Between each two jaws of a gripper, a plate on the body holds down the feet on both sides. Take the gripper's centre as datum, x midway between the jaws, which lie at ±60°, and heights from the body's top.

1. Jaw necks are 15 mm wide and feet 24.92 mm. The feet's shoulders rub along the plate for 8 mm, greased, among chips.
2. One jaw lifts with up to 1.4 kN, shared by its two plates.
3. M4 cap screws stand 22.5 and 41.5 mm out along each jaw's line and 17 mm beside it. Between them, at 32 mm, 4 mm dowels stand 4 mm proud.
4. A rising wedge fills the centre out to x = 9 mm.
5. A 1 mm centre cover lies on top, held by an M3 screw at x = 14.5 mm. Fingers pass at 8.5 mm.
6. M6 bolts at x = 43.5 mm, in 10.5 mm sinks, are reached from above.
7. An 8 mm spring may stand at x = 25.5 mm.
8. 1,500 a year.

Rubbing shoulders and grit call for a hard face, so the plate is 16MnCr5, milled from flat bar, case-hardened all over but for the cover screw's M3 thread, and ground on both faces. That thread is masked against the carbon: its turns are only 0.27 mm deep and would harden right through and turn brittle. Under the cover and the fingers there is 7.5 mm of room, and I use 7 mm.

The edges beside the jaws leave a 15.5 mm gap, 0.25 mm to each side of a neck, while the plate still covers most of the shoulder. The nose is cut off at x = 10 mm to clear the wedge. The outer side is scalloped to 32.5 mm, well clear of the bolt sinks, which begin at 38.25 mm.

The screw heads sink 4.1 mm and lie just under the surface. The floors of these sinks have a 0.5 mm root radius, against cracks in the quench. The dowel holes are ground to 4.03 mm, so the plate is located but still lifts off for service. The spring gets an 8.5 mm hole, widened at the top.

The part in FreeCAD (millimetres):

```python
"""Guide plate."""

import math
import FreeCAD as App
import Part
from FreeCAD import Vector

JAWS = 3
PITCH = 360 / JAWS
LEAD = 0.3
ROOT_RADIUS = 0.5  # against cracks in the quench
CLEARANCE_HOLE = {3: 3.4, 4: 4.5, 6: 6.6}
BASE_D = 100
LOBE_FLAT = 30
FLAT_R = math.sqrt(BASE_D**2 - LOBE_FLAT**2) / 2
PLATE_T = 7
PLATE_GAP = 15.5
PLATE_LOBE_W = 45
PLATE_BAY_R = 32.5
PLATE_BLEND = 12
PLATE_CORNER = 1
PLATE_EDGE, PLATE_UNDER_EDGE = 0.6, 0.5
PLATE_NOSE_R = 10
PLATE_SCREW_M = 4
PLATE_SCREW_RS = (22.5, 41.5)
PLATE_ROW = 17
PLATE_SINK_D, PLATE_SINK = 8, 4.1
DOWEL_R = sum(PLATE_SCREW_RS) / 2
DOWEL_D = 4
DOWEL_SLIP_D = DOWEL_D + 0.03  # ground E7, so that the plate lifts off
DOWEL_LEAD = 0.4
STAR_R = 25.5  # seat for the optional spring
STAR_SINK_D, STAR_SINK = 10.5, 3
STAR_D = 8.5
CAP_SCREW_M = 3
CAP_SCREW_R = 14.5
UP = Vector(0, 0, 1)


def polar(r, angle, across=0):
    """The point r along the ray at that angle, and so far to its left."""
    c, s = math.cos(math.radians(angle)), math.sin(math.radians(angle))
    return Vector(r * c - across * s, r * s + across * c, 0)


def sink(d, depth):
    """A counterbore in a piece that is hardened."""
    cutter = Part.makeCylinder(d / 2, depth, Vector(0, 0, -depth))
    bottom = min(cutter.Edges, key=lambda e: e.CenterOfMass.z)
    return cutter.makeFillet(ROOT_RADIUS, [bottom])


def bay_corner(wall_r, lobe_w):
    """Half the length of a bay's straight wall, to where it meets the side of a lobe."""
    half = math.radians(PITCH / 2)
    return (wall_r * math.sin(half) - lobe_w / 2) / math.cos(half)


def plate_rows(radii):
    """Places in the plate's two rows of holes, one beside each jaw."""
    return [polar(r, side * PITCH / 2, -side * PLATE_ROW) for side in (-1, 1) for r in radii]


def plate_outline():
    """One guide plate, which spans the bay on +x."""
    half = PITCH / 2

    # blend between the bay's wall and the side of the lobe
    setback = PLATE_BLEND * math.tan(math.radians((90 - half) / 2))
    wall_y = bay_corner(PLATE_BAY_R, PLATE_LOBE_W) - setback
    blend_center = Vector(PLATE_BAY_R + PLATE_BLEND, wall_y, 0)
    blend_end = blend_center + polar(PLATE_BLEND, 90 + half)

    # rounded corner between the side of the lobe and the rim
    corner_across = PLATE_LOBE_W / 2 - PLATE_CORNER
    corner_reach = BASE_D / 2 - PLATE_CORNER
    corner_r = math.sqrt(corner_reach**2 - corner_across**2)
    corner_center = polar(corner_r, half, -corner_across)
    corner_start = polar(corner_r, half, -PLATE_LOBE_W / 2)
    corner_angle = half - math.degrees(math.asin(corner_across / corner_reach))

    flat_angle = half - math.degrees(math.asin(LOBE_FLAT / BASE_D))
    flat_start = polar(FLAT_R, half, -LOBE_FLAT / 2)
    flat_end = polar(FLAT_R, half, -PLATE_GAP / 2)
    nose_y = bay_corner(PLATE_NOSE_R, PLATE_GAP)

    edges = [
        Part.makeCircle(PLATE_BLEND, blend_center, UP, 90 + half, 180),
        Part.makeLine(blend_end, corner_start),
        Part.makeCircle(PLATE_CORNER, corner_center, UP, half - 90, corner_angle),
        Part.makeCircle(BASE_D / 2, Vector(0, 0, 0), UP, corner_angle, flat_angle),
        Part.makeLine(flat_start, flat_end),
        Part.makeLine(flat_end, Vector(PLATE_NOSE_R, nose_y, 0)),
    ]
    edges += [e.mirror(Vector(0, 0, 0), Vector(0, 1, 0)) for e in edges]
    edges.append(Part.makeLine(Vector(PLATE_BAY_R, -wall_y, 0), Vector(PLATE_BAY_R, wall_y, 0)))
    edges.append(Part.makeLine(Vector(PLATE_NOSE_R, -nose_y, 0), Vector(PLATE_NOSE_R, nose_y, 0)))
    return Part.Face(Part.Wire(Part.sortEdges(edges)[0]))


plate = plate_outline().extrude(Vector(0, 0, PLATE_T))
plate = plate.makeChamfer(PLATE_EDGE, [e for e in plate.Edges if e.BoundBox.ZMin > PLATE_T - 0.01])
plate = plate.makeChamfer(PLATE_UNDER_EDGE, [e for e in plate.Edges if e.BoundBox.ZMax < 0.01])

top = Vector(0, 0, PLATE_T)
cutters = []
for place in plate_rows(PLATE_SCREW_RS):
    cutters.append(sink(PLATE_SINK_D, PLATE_SINK).translated(place + top))
    cutters.append(Part.makeCylinder(CLEARANCE_HOLE[PLATE_SCREW_M] / 2, PLATE_T, place))
for place in plate_rows([DOWEL_R]):
    cutters.append(Part.makeCylinder(DOWEL_SLIP_D / 2, PLATE_T, place))
    lead_r = DOWEL_D / 2 + DOWEL_LEAD
    cutters.append(Part.makeCone(lead_r, 0, lead_r, place + top, Vector(0, 0, -1)))
    lead_r = DOWEL_D / 2 + LEAD
    cutters.append(Part.makeCone(lead_r, 0, lead_r, place, UP))
star = Vector(STAR_R, 0, 0)
cutters.append(sink(STAR_SINK_D, STAR_SINK).translated(star + top))
cutters.append(Part.makeCylinder(STAR_D / 2, PLATE_T, star))
cutters.append(Part.makeCylinder(CAP_SCREW_M / 2, PLATE_T, Vector(CAP_SCREW_R, 0, 0)))
for cutter in cutters:
    plate = plate.cut(cutter)

result = plate
Part.show(result)
```
